We need the sealed rear shell of a pond spotlight's head. Datum: the lamp's face on the beam axis, forward positive.

- Front: a 63 x 2.5 mm O-ring sits on a window's 64.8 mm spigot, whose flange stops at -6. Leave the ring 1.9 mm.
- A screw bezel fits outside: right-hand, 3 mm pitch, crests 72 mm, roots 74 mm, back to -20.5.
- A lamp ring, 64.8 mm across and 56.6 mm inside its flange, needs support at -12.5.
- A lamp with socket reaches -54; resin fills the rear up to -63.
- Pivot: M4 bolt, 37 mm below the axis at -78, between cheeks 7.9 mm apart that grip 14 to 18 mm diameter.
- Rear: a cable of 5.7 to 7.4 mm leaves on the axis through a rubber bush, seated in a taper from 11.2 mm at -76 to 9 mm at -84. End by -100.

Loads: 0.2 bar inside or outside, 0.3 N m at the pivot, 60 N on the cable. 50,000 yearly.

One shell carries the seal, thread, pivot and cable, so it must stay true in water. I use PBT with 30% glass and 2.5 mm general walls.

The mould opens sideways in two halves, with a long core from the front and a short one from the rear. The lug's edges, and seven low ribs on each side, run along that opening. The thread is made as six half turns that fade out before the parting line, so flash there cannot jam the bezel.

The front rim is flat at -7.9, which leaves the O-ring its 1.9 mm. Six ribs inside carry the lamp ring at -12.5.

The lug is 7.6 mm thick, 0.15 mm clear a side. It is relieved inside 14 mm diameter, so the cheeks grip at 8 mm mean radius, where friction has leverage.

Behind the bush's taper, a 7.8 mm throat passes the thickest cable. It opens into a bell of 26 mm radius, so the cable does not bend over a sharp edge. The inside narrows rearward, so a pull on the cable wedges the resin in.

The part in CadQuery (millimetres):

```python
"""Housing."""

from math import radians, tan
import cadquery as cq

WALL, BLEND, DRAFT, LEAST_DRAFT, PLAY = 2.5, 0.8, 1, 0.55, 0.2
WEB = 1.5
BOLT_HOLE = 4.4
BEZEL_R = 42
NECK_R, THREAD_PITCH, THREAD_TURNS, THREAD_Z = 35.7, 3, 3, -18.5  # moulded thread, right-handed, tapered by the draft
THREAD_DEPTH, THREAD_CREST, THREAD_FLANK = 0.95, 0.6, 30  # shallow enough for a PP bezel to strip off its core
THREAD_END = -20.5
PANE_T = 2
FLANGE_Z = -4
SEAL_GAP = 1.9
SEAL_Z = FLANGE_Z - PANE_T
RIM_Z = SEAL_Z - SEAL_GAP
MOUTH_R = 32.8
RING_UNDER = -12.5
RING_SEATS, RING_SEAT_R = 6, 29.5  # ribs that carry the lamp ring
BODY_R, BODY_Z, BODY_L = 31, -29, 76
REAR_Z = -96
FINS, FIN_W, FIN_H, FIN_PITCH, FIN_START = 7, 1.7, 1.5, 4.1, -35  # the far side is the same
LUG_Y, LUG_Z, LUG_R, LUG_ROOT, LUG_T = -37, -78, 9, 11.5, 7.6
HUB_R, HUB_T, HUB_RELIEF = 9.5, 4.5, 14  # the cheeks grip the ring round the relief
CABLE_HOLE, THROAT_Z, BELL_R = 7.8, -85, 26
BOX_R, BOX_TOP, SEAT_R, SEAT_L = 7.4, -76, (4.5, 5.6), 8


def section(*points):
    """A half section of (radius, z) points, to revolve about z."""
    return cq.Workplane("XZ").polyline(points).close()


def lean(height, angle=DRAFT):
    return height * tan(radians(angle))


def neck(z):
    return NECK_R + lean(RIM_Z - z)


def thread_ridge(root, depth, z, turns):
    """A trapezoidal ridge with a drafted crest, which starts toward -y at the height z; a negative depth points inward."""
    sunk, crest, half = root - depth / 4, root + depth, THREAD_CREST / 2
    foot = half + lean(abs(crest - sunk), THREAD_FLANK)
    profile = section((sunk, -foot), (crest + lean(half, 5), -half), (crest - lean(half, 5), half), (sunk, foot))
    helix = cq.Wire.makeHelix(THREAD_PITCH, turns * THREAD_PITCH, root, angle=-DRAFT)
    ridge = profile.sweep(cq.Workplane(obj=helix), isFrenet=True)
    return ridge.rotate((0, 0, 0), (0, 0, 1), -90).translate((0, 0, z))


def half_turn(z):
    """A ridge of the housing's thread, which runs out before the mould's parting line."""
    mould_half = cq.Workplane("YZ").rect(2 * (neck(z) - PLAY), 2 * BEZEL_R).extrude(BEZEL_R, taper=3 * DRAFT)
    return thread_ridge(neck(z), THREAD_DEPTH, z, 0.5).intersect(mould_half)


def body(offset, front, rear):
    """The housing's bullet shape, grown by offset, between two heights."""
    profile = (
        cq.Sketch()
        .push([(0, BODY_Z)])
        .ellipse(BODY_R + offset, BODY_L + offset)
        .reset()
        .push([(BODY_R, (front + rear) / 2)])
        .rect(2 * BODY_R, front - rear, mode="i")
        .reset()
    )
    return cq.Workplane("XZ").placeSketch(profile).revolve()


def housing_room():
    """The inside of the housing, less the ring's seats and the box round the cable."""
    floor = REAR_Z + WALL
    room = body(-WALL, BODY_Z, floor).edges("<Z").fillet(BLEND)
    mouth = section((0, RIM_Z), (MOUTH_R, RIM_Z), (MOUTH_R - 0.2, THREAD_END), (BODY_R - WALL, BODY_Z), (0, BODY_Z)).revolve()
    height = RING_UNDER - BODY_Z
    spread = 2 * lean(height, LEAST_DRAFT)
    seats = (
        cq.Workplane("XY", origin=(0, 0, BODY_Z))
        .polarArray(MOUTH_R, 30, 360, RING_SEATS)
        .rect(2 * (MOUTH_R - RING_SEAT_R) + spread, WEB + spread)
        .extrude(height, taper=LEAST_DRAFT)
    )
    box = section((0, floor), (BOX_R + 1.5, floor), (BOX_R + 0.3, floor + 4), (BOX_R, BOX_TOP), (0, BOX_TOP)).revolve()
    return room.union(mouth).cut(seats).cut(box)


def bush_seat():
    hole, shoulder = CABLE_HOLE / 2, BOX_TOP - SEAT_L
    return section((0, THROAT_Z), (hole, THROAT_Z), (hole, shoulder), (SEAT_R[0], shoulder), (SEAT_R[1], BOX_TOP), (0, BOX_TOP)).revolve()


def bell_mouth():
    hole, depth = CABLE_HOLE / 2, THROAT_Z - REAR_Z
    profile = (
        cq.Sketch()
        .push([(BOX_R, REAR_Z + depth / 2)])
        .rect(2 * BOX_R, depth)
        .reset()
        .push([(hole + BELL_R, THROAT_Z + lean(BELL_R))])
        .circle(BELL_R, mode="s")
        .reset()
    )
    return cq.Workplane("XZ").placeSketch(profile).revolve()


def lug_outline(x, inset=0):
    """The lug's outline at the distance x from its middle plane."""
    end, root = LUG_R - inset, LUG_ROOT - inset
    return (
        cq.Workplane("YZ", origin=(x, 0, 0))
        .moveTo(-BOX_R, LUG_Z + root)
        .lineTo(LUG_Y, LUG_Z + end)
        .threePointArc((LUG_Y - end, LUG_Z), (LUG_Y, LUG_Z - end))
        .lineTo(-BOX_R, LUG_Z - root)
        .close()
    )


def lug():
    """Pocketed between its rims, hub ring and middle rib, and relieved round the bolt on each side."""
    outlines = [lug_outline(0).val(), lug_outline(LUG_T / 2, lean(LUG_T / 2)).val()]
    half = cq.Workplane(obj=cq.Solid.makeLoft(outlines, True))

    bolt = cq.Workplane("YZ", origin=(0, LUG_Y, LUG_Z))
    pocket = (
        lug_outline(WALL / 2)
        .offset2D(-WALL)
        .extrude(LUG_T)
        .cut(bolt.circle(HUB_R).extrude(2 * LUG_T))
    )
    rib = cq.Workplane("YZ", origin=(0, LUG_Y, LUG_Z)).rect(2 * BODY_R, WALL).extrude(2 * LUG_T)
    hole = cq.Workplane("YZ", origin=(0, LUG_Y, LUG_Z)).circle(BOLT_HOLE / 2).extrude(LUG_T)
    relief = cq.Workplane("YZ", origin=(HUB_T / 2, LUG_Y, LUG_Z)).circle(HUB_RELIEF / 2).extrude(LUG_T)
    return half.cut(pocket.cut(rib)).cut(hole).cut(relief).mirror("YZ", union=True)


# drafted toward both halves of the mould
middle = FIN_W / 2 + lean(BODY_R - WALL, LEAST_DRAFT)
tip = middle - lean(BEZEL_R, LEAST_DRAFT)
fin_rows = (
    cq.Sketch()
    .rarray(1, FIN_PITCH, 1, FINS)
    .polygon([(BEZEL_R, tip), (0, middle), (-BEZEL_R, tip), (-BEZEL_R, -tip), (0, -middle), (BEZEL_R, -tip), (BEZEL_R, tip)])
    .reset()
)
fins = cq.Workplane("XY").placeSketch(fin_rows).extrude(REAR_Z)

collar = section(
    (0, RIM_Z),
    (NECK_R - PLAY, RIM_Z),
    *[(neck(z), z) for z in (RIM_Z - PLAY, THREAD_END + 1)],
    (BODY_R, BODY_Z),
    (0, BODY_Z),
).revolve()

housing = (
    body(FIN_H, FIN_START, REAR_Z)
    .intersect(fins)
    .union(body(0, BODY_Z, REAR_Z))
    .union(lug())
    .union(collar)
)
for k in range(2 * THREAD_TURNS):
    housing = housing.union(half_turn(THREAD_Z + k * THREAD_PITCH / 2).rotate((0, 0, 0), (0, 0, 1), 180 * k))

housing = housing.cut(housing_room()).cut(bush_seat()).cut(bell_mouth())
housing = housing.faces("<Z").edges(cq.selectors.RadiusNthSelector(0)).fillet(WALL)

result = housing
```
